- Closes the bottom of an oil-filled swivel housing, and carries a slip ring of about 70 kg under it.
- Datum: the housing's lower end face; mm, up is positive.
- Housing: 290 outside, bored 250, with four tapped M10 holes on a 270 circle, at 45° to the axes.
- A shaft tail of 90 turns through the middle. Its lip seal is 90 × 120 × 12.
- Above turns a locking disc, with its underside at +32. Two bolt heads hang from it to +24.5, within a radius of 85.
- Slip ring: flange 290 across, four M10 bolts on the same 270 circle, on the axes. Notches 30 wide in the flange clear the heads of the housing's bolts.
- Oil inside stands 0.7 bar above the sea.
- One a year.

Everything here is round one axis and must run true to the shaft, so the cover is turned from thick S355 tube. Spigot, groove and seal seat are cut in one chucking.

A flange of 290 × 20 mm lies on the housing. A spigot of 249.9 mm rises 30 mm into the bore and centres the cover. One O-ring in its side, in a groove 6.4 mm wide and 4 mm deep, keeps the oil in. The oil pushes down with only 0.07 × (250² − 90²) × π / 4 = 3.0 kN, and the slip ring adds 0.7 kN, so four M10 bolts are ample for the 3.7 kN.

The lip seal sits in a 120 mm seat, open toward the oil, and the hole below it is 96 mm to clear the tail. The bolt heads would hit a plain spigot, so its top has a recess 176 mm across and 10 mm deep, which leaves 4.5 mm under them.

Four plain holes take the housing's bolts. Four tapped ones between them take the slip ring, so it comes off without opening the oil.

The model, in CadQuery:

```python
"""Swivel cover. z = 0 lies on the housing's end; the spigot above it carries an O-ring and the tail's seal, and the slip ring is bolted under it."""

import cadquery as cq

CLEAR = {3: 3.2, 4: 4.5, 6: 6.6, 8: 9, 10: 11, 12: 13.5, 16: 17.5, 20: 22, 48: 52}  # ISO 273 clearance holes
SWIVEL_D = 290
THRUST_BEARING = (120, 250, 78)  # ISO 104, 29424
NUT_LOCK = (176, 20)
TAIL_SEAL = (90, 120, 12)
SWIVEL_COVER_T = 20
COVER_SPIGOT = 30
COVER_RECESS = 10
SWIVEL_COVER_PCD = 270
GROOVE = (6.4, 4)

TAIL_SEAL_Z = COVER_SPIGOT - COVER_RECESS - TAIL_SEAL[2]


def round_bar(d, z0, z1):
    return cq.Workplane("XY", origin=(0, 0, z0)).circle(d / 2).extrude(z1 - z0)


def rims(part, d, *heights):
    """The circular edges of diameter d at those heights."""
    return [e for e in part.edges("%CIRCLE").vals() if abs(e.radius() - d / 2) < 1e-3 and any(abs(e.Center().z - z) < 1e-3 for z in heights)]


def ring_groove(d, size, z):
    """For an O-ring, round a spigot that goes into a bore of diameter d; size: width, depth."""
    return cq.Workplane("XZ").moveTo(d / 2, z).rect(2 * size[1], size[0]).revolve(360, (0, 0, 0), (0, 1, 0))


spigot, (tail, seat, _) = THRUST_BEARING[1] - 0.1, TAIL_SEAL
piece = (
    round_bar(SWIVEL_D, -SWIVEL_COVER_T, 0)
    .union(round_bar(spigot, 0, COVER_SPIGOT))
    .cut(round_bar(tail + 6, -SWIVEL_COVER_T, COVER_SPIGOT))
    .cut(round_bar(seat, TAIL_SEAL_Z, COVER_SPIGOT))
    .cut(round_bar(NUT_LOCK[0], COVER_SPIGOT - COVER_RECESS, COVER_SPIGOT))
)
piece = piece.newObject(
    rims(piece, spigot, COVER_SPIGOT) + rims(piece, SWIVEL_D, -SWIVEL_COVER_T) + rims(piece, seat, COVER_SPIGOT - COVER_RECESS)
).chamfer(1)
piece = piece.cut(ring_groove(THRUST_BEARING[1], GROOVE, COVER_SPIGOT / 2))
for d, start in ((CLEAR[10], 45), (10, 0)):
    piece = piece.copyWorkplane(cq.Workplane("XY")).polarArray(SWIVEL_COVER_PCD / 2, start, 360, 4).hole(d)

result = piece
```
